- Cools the hot side of a 40 x 40 mm Peltier module, which chills a small metal block above it. The module takes 30 W, and the heat it pumps comes on top.
- Datum: the centre of the face that touches the module; x to the side, y to the front, in mm.
- Two M3 cap screws at x ±27 pass up from below into the cold block and clamp the module. Their heads are 5.5 wide.
- Four posts, 8 across flats, carry the sink at ±43, ±22. Their tops are 6 below the datum, and M4 screws enter them from above.
- A 60 mm square fan blows upwards from 26 below the datum.
- A thermostat with a 10 x 15 case sits on the upper face, with its M3 screw at 43, 5.
- Needed: 2,000 a year.

At least 30 W has to leave through a space 26 mm high, so the sink needs fins in the fan's stream. All its fins run one way, which suits a 6063 aluminium extrusion, sawn to 60 mm and drilled.

- **Base:** 100 x 60 x 6 mm, to fill the height between posts and module.
- **Fins:** ten, 2 mm thick and 19 mm long, ending 1 mm above the fan. Their sides give 2 x 10 x 19 x 60 = 22,800 mm², against 6,000 mm² for a flat plate. The temperature they reach has to be tested.
- **Gaps:** mostly 4 mm, so 19 mm deep makes a ratio of 4.75 for the die. At x ±27 the gap is 10 mm, because the 5.5 mm screw heads would not enter a 4 mm one.
- **Edges:** the outer 16 mm on each side has no fins. The posts stand under it, and the thermostat lies on top, on the same metal as the module.

The part in CadQuery (millimetres):

```python
"""Heat sink. Here z = 0 is the underside of the base; the datum, on the module's face, is at z = 6."""

import cadquery as cq

SIDES = (-1, 1)
M3_CLEAR = 3.4
M4_CLEAR = 4.5
SINK = (100, 60, 6)
FIN_X = (3, 9, 15, 21, 33)
FIN = (2, 19)
COLD_BOLT_X = 27
SINK_BOLTS = [(i * 43, k * 22) for i in SIDES for k in SIDES]
CUTOUT_AT = (43, 5)

plate = cq.Workplane("XY").box(*SINK, centered=(True, True, False))

fins = (
    cq.Workplane("XY")
    .pushPoints([(s * x, 0) for s in SIDES for x in FIN_X])
    .rect(FIN[0], SINK[1])
    .extrude(-FIN[1])
)

result = (
    plate.union(fins)
    .faces(">Z")
    .workplane(origin=(0, 0, SINK[2]))
    .pushPoints(SINK_BOLTS)
    .hole(M4_CLEAR, SINK[2])
    .pushPoints([(s * COLD_BOLT_X, 0) for s in SIDES])
    .hole(M3_CLEAR, SINK[2])
    .pushPoints([CUTOUT_AT])
    .hole(3, SINK[2])
)
```
